- Seals the lid on a motor's cable connector housing against wash water, IP65.
- Origin: the middle of the joint face; x runs along it, y across.
- Housing: flat machined face, with an opening about 76 mm long and up to 35.5 mm wide.
- Lid: flat die-cast underside, not machined, 85 × 49 mm, hollow over a width of 32 mm.
- Two M3 screws at x = 8, y = ±21.5 pull the lid down. Each passes through a foot on the lid, 8 × 5 mm, which lands on the housing and fixes the gap at 1 mm.
- With only two screws, the closing force must be small.
- Opened now and then for service. 3,000 a year.

Two M3 screws can't squeeze solid rubber evenly along an 85 mm lid, and the cast face isn't quite flat. Soft closed-cell EPDM foam follows it with little force. The sheet is 1.5 mm thick and closes to the 1 mm gap, a squeeze of one third.

It is cut in one stroke on a steel-rule die. The outline is 85 × 50 mm and the window 77 × 32 mm, so 4 mm of foam lies at each end and 9 mm along the sides.

At the lid's feet the foam is notched from the outer edge, 8.5 mm long. The feet reach metal, and both screws stay outside the sealed line, so their holes need no seal.

The notches leave a 3 mm strip, of which only about 2 mm lies on the housing's face. That is the narrowest seal, and the place to watch in the water test.

CAD program (build123d, mm):

```python
"""Lid gasket."""

import math
from build123d import *

LID_L = 85
LID_W = 49
HOOD_W = 37
HOOD_WALL = 2.5
LID_SCREW_X = 8
LID_SCREW_Y = 21.5
FOAM_T = 1.5
LID_FOOT_L, LID_FOOT_W = 8, 5  # the lid's screws clamp through these feet
LID_SCREWS = [(LID_SCREW_X, LID_SCREW_Y), (LID_SCREW_X, -LID_SCREW_Y)]

with BuildPart() as gasket:
    with BuildSketch():
        RectangleRounded(LID_L, LID_W + 1, 2)
        RectangleRounded(LID_L - 8, HOOD_W - 2 * HOOD_WALL, 2, mode=Mode.SUBTRACT)
        with Locations(*[(x, y + math.copysign(LID_FOOT_W / 2, y)) for x, y in LID_SCREWS]):
            RectangleRounded(LID_FOOT_L + 0.5, 2 * LID_FOOT_W, LID_FOOT_W / 2, mode=Mode.SUBTRACT)
    extrude(amount=FOAM_T)

result = gasket.part
```
